Design the piece that holds the foot of a lamp's slender pole upright on a flat steel base.

The pole's lowest tube is 7.5 mm across. A threaded plug closes its end, with a flange 7.5 mm across and 1 mm thick under the tube. An M3 screw comes up through the base on the pole's axis; its tip stands 13.6 mm above the base's top, and the plug needs at least 6 mm of thread. Tightening it must clamp plug, socket and base together.

With a 20 N pot on its base, the lamp tips over when the bending moment at the foot reaches about 1,100 N mm, so take that as the sideways load. The pole may also be pulled up with 48 N.

The axis is 8.5 mm from the base's rear edge, and a pot stands in front. The piece is visible and gets wet at times. Our bar machines take 12 mm. Quantity: 50,000 a year.

A bare 7.5 mm tube end would resist tipping with a lever of only 3.75 mm. This socket's foot is 10.5 mm across, so the lever is 5.25 mm and 1,100 N mm asks for about 210 N of clamping. The foot stays 3.25 mm inside the base's edge.

The bore is 7.6 mm, 0.1 over the tube, and 18 mm deep. It takes the flange and 17 mm of tube, so the pole is held along its side as well as at its end. A 5.5 mm floor lets the screw reach 8.1 mm into the plug; its hole is 3.4 mm.

Outside, the piece tapers from 10.5 to 9 mm over 23.5 mm, which leaves 0.7 mm of wall near the top. A 0.3 mm chamfer leads the tube in.

It is turned and drilled from C360 brass bar, faced at the foot and chromed.

The model, in CadQuery:

```python
"""Socket."""

import cadquery as cq

M3_CLEAR = 3.4
SOCKET_H, SOCKET_FOOT_D, SOCKET_TOP_D = 23.5, 10.5, 9
SOCKET_BORE, SOCKET_FLOOR = 7.6, 5.5
EDGE = 0.3  # chamfers of turned pieces

result = (
    cq.Workplane("XZ")
    .polyline([(0, 0), (SOCKET_FOOT_D / 2, 0), (SOCKET_TOP_D / 2, SOCKET_H), (0, SOCKET_H)])
    .close()
    .revolve(360, (0, 0), (0, 1))
    .faces(">Z")
    .workplane(origin=(0, 0, SOCKET_H))
    .cboreHole(M3_CLEAR, SOCKET_BORE, SOCKET_H - SOCKET_FLOOR)
    .faces(">Z")
    .edges(cq.selectors.RadiusNthSelector(0))
    .chamfer(EDGE)
)
```
